The underside of a small servo has to be closed below its circuit board. Positions are from the middle of the servo's base, z up, with the lead at the -x end.
- The case above has a body 40.5 x 20 mm in outline and starts at z 6.4, where a low band makes it 40.7 x 20.2 mm. Its underside has a rebate 39.3 x 18.8 mm and 0.6 mm deep, to keep dust out.
- The whole must drop through a 41 x 20.5 mm tray cut-out.
- Board: 36 x 15.6 mm, its four corners notched away beyond x ±14.3, y ±4.1 to pass the screws, underside at z 1.6, with solder tags down to z 1.3. An 18 g motor stands on it and must be caught if the servo is dropped.
- Four screws, 2 mm, at x ±17.9, y ±7.65, with heads 3.4 mm across and 1.55 mm high, which may not stand below the base.
- A rubber lead bush rests on the rim at the -x end, about 7 mm wide where it crosses the rebate.
- Silicone grease, damp air, up to 40 °C.
- 100,000 a year.

The tags leave only 1.3 mm under them, so the floor is 1 mm thick. Four narrow ledges rise to z 1.4, 0.2 mm under the board. They touch nothing in normal use and catch board and motor in a knock.

It is moulded in polycarbonate, parted at the seam. A lip 0.6 mm high enters the rebate with 0.1 mm of play all round and has a gap for the bush.

The corners are cut away up to z 1.6, where the screw heads seat, so the heads end 0.05 mm above the base. A post over each seat, 4.3 mm across, carries the clamp up to the case.

From z 4.4 down, the sides slope in to 1.4 mm inside the body's outline. That leads the servo into its cut-out and still leaves about 0.2 mm round the board.

The part in build123d (millimetres):

```python
"""Base cover."""

from build123d import *

LENGTH = 40.5
WIDTH = 20
CORNER = 1.8
SEAM_LOW = 6.4
BAND = 0.15
WALL, DRAFT, INSIDE_R = 1.25, 0.6, 0.35
LIP_HEIGHT = 0.6
LIP_INSET = 0.7
LIP_LEAD_IN = 8
SCREW_X, SCREW_Y = 17.9, 7.65
SCREWS = [(i * SCREW_X, j * SCREW_Y) for i in (-1, 1) for j in (-1, 1)]
SCREW_CLEAR = 2.2
POST_R = 2.16
BASE_INSET, SLOPE_Z, SLOPE_IN = 0.1, 4.4, 1.4
HEAD_SEAT = 1.6
HEAD_ROOM = 2.1
FLOOR, LEDGES, LEDGE_WIDTH, LEDGE_SPAN, LEDGE_GAP = 1, (-16.5, -5, 4.5, 15), 1, 7, 0.2
DECK_UNDER = 20.4
MOTOR_LENGTH = 18
BOARD_THICK = 0.8
BOARD_Z = DECK_UNDER - MOTOR_LENGTH - BOARD_THICK
BUSH_X = -LENGTH / 2 - BAND
NOTCH_WIDTH = 6.6
NOTCH_FLARE = 0.4
NECK_LENGTH = 1.5


def level(z):
    return Plane.XY.offset(z)


def outline(z, inset=0.0):
    """The case's plan at height z, drawn in by inset."""
    with BuildSketch(level(z)) as plan:
        RectangleRounded(LENGTH - 2 * inset, WIDTH - 2 * inset, max(CORNER - inset, 0.4))
    return plan.sketch


def discs(z, d, *places):
    """Circles of diameter d at height z."""
    with BuildSketch(level(z)) as plan:
        with Locations(*(places or [(0, 0)])):
            Circle(d / 2)
    return plan.sketch


def notch(z, x=BUSH_X, squeeze=0.0, beyond=0.5):
    """The plan of the cable bush's notch at height z. It flares outward, so that the flush bush can't be pushed in."""
    half = (NOTCH_WIDTH + squeeze) / 2
    flare = NOTCH_FLARE / NECK_LENGTH
    with BuildSketch(level(z)) as plan:
        with Locations((x, 0)):
            outer, inner = half + NOTCH_FLARE + flare * beyond, half - flare * beyond
            Polygon((-beyond, -outer), (NECK_LENGTH + beyond, -inner), (NECK_LENGTH + beyond, inner), (-beyond, outer), align=None)
    return plan.sketch


lip_top = SEAM_LOW + LIP_HEIGHT
with BuildPart() as base:
    # skin: a short upright wall, the slope to the floor, and round corners down to the screw heads
    loft([outline(SEAM_LOW, BASE_INSET), outline(SLOPE_Z, BASE_INSET + 0.1), outline(0, SLOPE_IN)], ruled=True)
    extrude(discs(SLOPE_Z, 2 * HEAD_ROOM - 0.05, *SCREWS), HEAD_SEAT - SLOPE_Z, taper=DRAFT)
    extrude(outline(SEAM_LOW, LIP_INSET), LIP_HEIGHT, taper=LIP_LEAD_IN)
    # room, round the screw posts and over the head seats
    with BuildPart(mode=Mode.SUBTRACT) as room:
        loft([outline(lip_top, WALL + 0.05), outline(SLOPE_Z - 0.5, WALL + 0.1), outline(FLOOR, SLOPE_IN + 0.8)], ruled=True)
        fillet(room.edges().group_by(Axis.Z)[0], INSIDE_R)
        extrude(discs(lip_top, 2 * POST_R, *SCREWS), FLOOR - lip_top, taper=-DRAFT, mode=Mode.SUBTRACT)
        extrude(discs(HEAD_SEAT + FLOOR, 2 * (HEAD_ROOM + 1), *SCREWS), -HEAD_SEAT, taper=-2, mode=Mode.SUBTRACT)
    # corners cut away for the screw heads
    with BuildSketch(level(HEAD_SEAT)):
        with GridLocations(2 * SCREW_X + 4, 2 * SCREW_Y + 4, 2, 2):
            RectangleRounded(2 * HEAD_ROOM + 4, 2 * HEAD_ROOM + 4, HEAD_ROOM)
    extrude(amount=-HEAD_SEAT, taper=-2, mode=Mode.SUBTRACT)
    extrude(discs(HEAD_SEAT, SCREW_CLEAR, *SCREWS), lip_top - HEAD_SEAT, taper=-DRAFT, mode=Mode.SUBTRACT)
    # ledges that catch the board and the motor in a knock
    with BuildSketch(level(BOARD_Z - LEDGE_GAP)):
        with Locations(*[(x, 0) for x in LEDGES]):
            SlotOverall(LEDGE_SPAN, LEDGE_WIDTH, rotation=90)
    extrude(amount=FLOOR - BOARD_Z + LEDGE_GAP, taper=-2)
    # gap in the lip for the cable bush
    extrude(notch(lip_top), -LIP_HEIGHT, taper=2, mode=Mode.SUBTRACT)

result = base.part
```
